This forearm of a 50 kg robot rolls about its own axis and carries the wrist. Measure forward from the roll reducer's output face; angles run from left to up.

- Reducer: 124.9 mm spigot entering 7 mm; nine M10 from behind on 100 mm, first at 20°; 8 mm pin at radius 50, 120°; 5 mm grease passage 40 mm to the left.
- Wrist housing, 647 mm ahead: 55 mm bore, free for 6 mm; four M10 at ±11 left, ±36.5 up; two 8 mm pins at ±38.5 left.
- A 37 mm drive shaft runs through the middle, with a 47 × 7 mm seal at each end.
- To set the roll's zero, a gauge's 5 mm pin enters the skin 10 mm ahead, at 105°.

Over the last 75 mm stay within 97 mm across, as the hand folds past. Bending reaches 2,300 N m at the reducer and twist 690 N m. Users fix hoses on top. Coolant splash; 1,500 a year.

Weight out here loads every joint behind it, so the forearm is A356, sand-cast as a tapering tube round a core.

The tube is thinnest about 404 mm ahead of the reducer, with a 48 mm outer radius and a wall near 7 mm. The bending there is about 2,300 × 0.62 = 1,420 N m on 41 cm³, or 35 MPa. Toward the rear the tube swells to 150 mm across with walls up to about 12 mm, so the tube feeds from there. Both ends are at least 26 mm thick and lie beyond thinner walls, so each needs a feeder of its own.

Both ends close in to a 42 mm passage, which leaves metal for the screws and seal seats. The rear recess centres on the reducer, and its pin enters a radial slot. A machined spigot at the front centres the wrist housing.

Three low bosses on top take M6 screws for hoses. A nipple's thread at the left rear meets the grease passage. A drain hole low down near the rear is closed against coolant by a rubber stopper; with that pulled, it shows a leak past either seal.

The part in FreeCAD (millimetres):

```python
"""Forearm. x runs ahead along its axis, y to the left and z up; the roll reducer's output face is at x = 296."""

import math
import FreeCAD as App
import Part
from FreeCAD import Vector

FOREARM_LENGTH = 1025
DOWN = App.Placement(Vector(), App.Rotation(Vector(1, 0, 0), 180))
AHEAD = App.Placement(Vector(), App.Rotation(Vector(1, 1, 1), 120))  # x to the left, y up, z ahead
PITCH = {3: 0.5, 4: 0.7, 5: 0.8, 6: 1, 8: 1.25, 10: 1.5, 12: 1.75, 16: 2, 20: 2.5}
TAP_DRILL = {3: 2.5, 4: 3.3, 5: 4.2, 6: 5, 8: 6.8, 10: 8.5, 12: 10.2, 16: 14}
CLEARANCE = {3: 3.4, 4: 4.5, 5: 5.5, 6: 6.6, 8: 9, 10: 11, 12: 13.5, 16: 17.5, 20: 22}
DRILL_POINT = 140
JIG_POINT = 118
LEAD_IN = 0.6
PILOT_PLAY = 0.04
DOWEL_FLOAT = 1  # a dowel has this much room to each end of its slot
OVER = 1  # drills start this far above the face


def polar(radius, degrees):
    return radius * math.cos(math.radians(degrees)), radius * math.sin(math.radians(degrees))


def circle_of(count, diameter, first=0):
    return tuple(polar(diameter / 2, first + k * 360 / count) for k in range(count))


def corners(width, height):
    return tuple((x * width / 2, y * height / 2) for x, y in ((1, 1), (-1, 1), (-1, -1), (1, -1)))


def pos(x, y, z=0):
    return App.Placement(Vector(x, y, z), App.Rotation())


def lift(z):
    return pos(0, 0, z)


def spin(degrees):
    return App.Placement(Vector(), App.Rotation(Vector(0, 0, 1), degrees))


CENTRE = ((0, 0),)


def radial(axis, angle, radius, z):
    """A place on a cylinder about the z axis of axis, facing outward."""
    return axis * spin(angle) * pos(radius, 0, z) * AHEAD


GREASE_WAY = 5
END_PLAY = 0.1  # what lies in a bore ends this far short of it, so that the joint faces clamp
R_FACE = 296
R_REDUCER = AHEAD * lift(R_FACE)
R_CARRIER_D = 125
DOWEL_D, DOWEL_LENGTH = 8, 20
DOWEL_DEPTH = DOWEL_LENGTH / 2 + 1
NECK_BEARING = (30, 55, 13)
SLEEVE = (32, 37, 20)
SHAFT_SEAL = (SLEEVE[1], 47, 7)
FOREARM_REAR, WRIST_JOINT, NECK_SPIGOT = R_FACE - 7, 82, 6 - END_PLAY
FOREARM_FRONT = FOREARM_LENGTH - WRIST_JOINT
FOREARM_SKIN = ((74, FOREARM_REAR - 1), (74, 314), (71, 328), (71, 352), (75, 378), (75, 398), (69, 428), (58, 505), (50, 585), (48, 700), (47, FOREARM_FRONT + 8))  # radius, x
FOREARM_ROOM = ((21, 300), (21, 316), (38, 326), (57, 330), (62, 342), (63, 395), (49, 505), (42, 585), (39, 895), (21, 913), (21, 930))  # the wall thickens toward the rear, whence it is fed
FOREARM_BOSSES = ((388, 22, 84), (630, 56, 61), (835, 24, 59))  # x, length, height: tapped for the user's hoses
BOSS_WIDE = 24


def outline(points):
    """A closed polygon; a third number rounds that corner."""
    runs = []
    for k, (x, y, *radius) in enumerate(points):
        corner = Vector(x, y, 0)
        if not radius:
            runs.append((corner,))
            continue
        r = radius[0]
        before, after = points[k - 1], points[(k + 1) % len(points)]
        back = (Vector(before[0], before[1], 0) - corner).normalize()
        on = (Vector(after[0], after[1], 0) - corner).normalize()
        half = back.getAngle(on) / 2
        reach = r / math.tan(half)
        middle = (back + on).normalize() * (r / math.sin(half) - r)
        runs.append((corner + back * reach, corner + middle, corner + on * reach))
    edges = []
    for k, run in enumerate(runs):
        edges.append(Part.LineSegment(runs[k - 1][-1], run[0]).toShape())
        if len(run) == 3:
            edges.append(Part.Arc(*run).toShape())
    return Part.Wire(edges)


def revolved(points, place, angle=360):
    """Revolves (radius, z[, corner radius]) about the z axis of place."""
    face = Part.Face(outline(points)).rotated(Vector(), Vector(1, 0, 0), 90)
    return face.revolve(Vector(), Vector(0, 0, 1), angle).transformed(place.toMatrix())


def rectangle(width, height, radius):
    x, y = width / 2, height / 2
    return outline(((-x, -y, radius), (x, -y, radius), (x, y, radius), (-x, y, radius)))


def sink(points, place, spots=CENTRE):
    """One hole of that half section at each spot."""
    return [revolved(points, place * pos(x, y)) for x, y in spots]


def point_of(d, angle=DRILL_POINT):
    return d / 2 / math.tan(math.radians(angle / 2))


def drilled(place, d, depth, point=DRILL_POINT):
    """A drilled hole, from place down."""
    return sink(((0, OVER), (d / 2, OVER), (d / 2, -depth), (0, -depth - point_of(d, point))), place)


def bored(place, d, depth):
    """A bore from a face, with a lead-in."""
    r = d / 2
    return sink(((0, 0), (r + LEAD_IN, 0), (r, -LEAD_IN), (r, -depth), (0, -depth)), place)


def tapped(place, spots, size, length, grip, through=0):
    """Tapped holes for the screws of one joint; grip runs from place to the heads. through is the depth of the room that they open into."""
    r, core = size / 2, TAP_DRILL[size] / 2
    thread = math.ceil(length - grip + 2 * PITCH[size])
    deep = through or math.ceil(thread + 2 * PITCH[size])
    return sink(((0, OVER), (r, OVER), (r, -thread), (core, -thread), (core, -deep), (0, -deep - point_of(2 * core))), place, spots)


def reamed(place):
    r, core, deep = DOWEL_D / 2, DOWEL_D / 2 - 0.1, DOWEL_DEPTH
    return sink(((0, OVER), (r, OVER), (r, -deep), (core, -deep), (core, -deep - 1), (0, -deep - 1 - point_of(2 * core))), place)


def slotted(place):
    """Takes a dowel that stands beside a pilot. It runs along x, toward the pilot's axis, so that the pilot centres and the dowel only clocks"""
    r, deep = (DOWEL_D + PILOT_PLAY) / 2, DOWEL_DEPTH
    half = ((r + LEAD_IN, 0), (r, -LEAD_IN), (r, -deep))
    ends = [revolved(((0, 0), *half, (0, -deep)), place * pos(side * DOWEL_FLOAT, 0) * spin(-90 * side), 180) for side in (1, -1)]
    section = Part.Face(outline((*half, *((-y, z) for y, z in reversed(half)))))
    middle = section.extrude(Vector(0, 0, 2 * DOWEL_FLOAT)).transformed((place * AHEAD * lift(-DOWEL_FLOAT)).toMatrix())
    return [middle.fuse(ends).removeSplitter()]


def disc(d, x, length):
    """A cylinder about the forearm's axis, from x ahead."""
    return Part.makeCylinder(d / 2, length, Vector(x, 0, 0), Vector(1, 0, 0))


def forearm_skin():
    (rear_r, rear), (front_r, front) = FOREARM_SKIN[0], FOREARM_SKIN[-1]
    flanks = [(r, x, 30 if k < 6 else 200) for k, (r, x) in enumerate(FOREARM_SKIN[1:-1])]
    skin = revolved(((0, rear - 3), (rear_r, rear - 3), *flanks, (front_r, front + 3), (0, front + 3)), AHEAD)
    for x, long, high in FOREARM_BOSSES:
        sections = [rectangle(long + more, BOSS_WIDE + more / 2, 10 + more / 4).translated(Vector(x, 0, z)) for z, more in ((high - 30, 28), (high - 2, 2), (high, -3))]
        skin = skin.fuse(Part.makeLoft(sections, True, True))
        # the foot of the boss lies below its sides' upper edges, on the top of the skin
        foot = [e for e in skin.Edges if abs(e.CenterOfMass.x - x) < long and e.BoundBox.ZMin > high / 2 and e.BoundBox.ZMax < high - 4]
        skin = skin.makeFillet(10, foot)
    return skin


def forearm_room():
    (r0, _), (r1, _) = FOREARM_ROOM[0], FOREARM_ROOM[-1]
    return revolved(((0, FOREARM_REAR - 12), (r0, FOREARM_REAR - 12), *FOREARM_ROOM[1:-1], (r1, FOREARM_FRONT + 16), (0, FOREARM_FRONT + 16)), AHEAD)


FOREARM_BACK, FOREARM_TIP = AHEAD * lift(FOREARM_REAR) * DOWN, AHEAD * lift(FOREARM_FRONT)

cuts = [forearm_room()]

# rear face, with the seats of the reducer's carrier and of the shaft seal
cuts.append(disc(160, FOREARM_REAR - 10, 10))
cuts += bored(FOREARM_BACK, R_CARRIER_D, R_FACE - FOREARM_REAR)
cuts += bored(R_REDUCER * DOWN, SHAFT_SEAL[1], SHAFT_SEAL[2])
cuts += tapped(R_REDUCER * DOWN, circle_of(9, 100, 20), 10, 80, 60)
cuts += slotted(R_REDUCER * spin(120) * pos(50, 0) * DOWN)
cuts += drilled(R_REDUCER * pos(40, 0) * DOWN, GREASE_WAY, 13)  # from the nipple on the forearm into the carrier

# front face and neck spigot
cuts.append(disc(100, FOREARM_FRONT + NECK_SPIGOT, 9))
cuts.append(disc(104, FOREARM_FRONT, NECK_SPIGOT).cut(disc(NECK_BEARING[1] - PILOT_PLAY, FOREARM_FRONT, NECK_SPIGOT)))
cuts += bored(FOREARM_TIP * lift(NECK_SPIGOT), SHAFT_SEAL[1], SHAFT_SEAL[2] + 2)
cuts += tapped(FOREARM_TIP, corners(22, 73), 10, 120, 100)  # at 34 kN each they hold 775 N m by friction, against R's 690
for side in (1, -1):
    cuts += reamed(FOREARM_TIP * pos(side * 38.5, 0))

# hose bosses
for x, long, high in FOREARM_BOSSES:
    cuts += tapped(pos(x, 0, high), CENTRE if long < 40 else ((-14, 0), (14, 0)), 6, 6, 0)

# grease nipple
cuts += tapped(radial(R_REDUCER, 0, 74, 11), CENTRE, 6, 5, 0, through=35)

# At the joint's zero a gauge with two pins goes into this reamed hole and its fellow, and the encoder is set.
cuts += drilled(radial(R_REDUCER, 105, 74, 10), 5, 8, JIG_POINT)

# under its stopper a leak past either shaft seal shows, and runs off
drain = Part.makeCylinder(CLEARANCE[6] / 2, 12 + OVER)
cuts.append(drain.transformed((radial(AHEAD, -115, FOREARM_SKIN[2][0], 346) * lift(-12)).toMatrix()))

piece = forearm_skin()
for cut in cuts:
    piece = piece.cut(cut)

result = piece
Part.show(result)
```
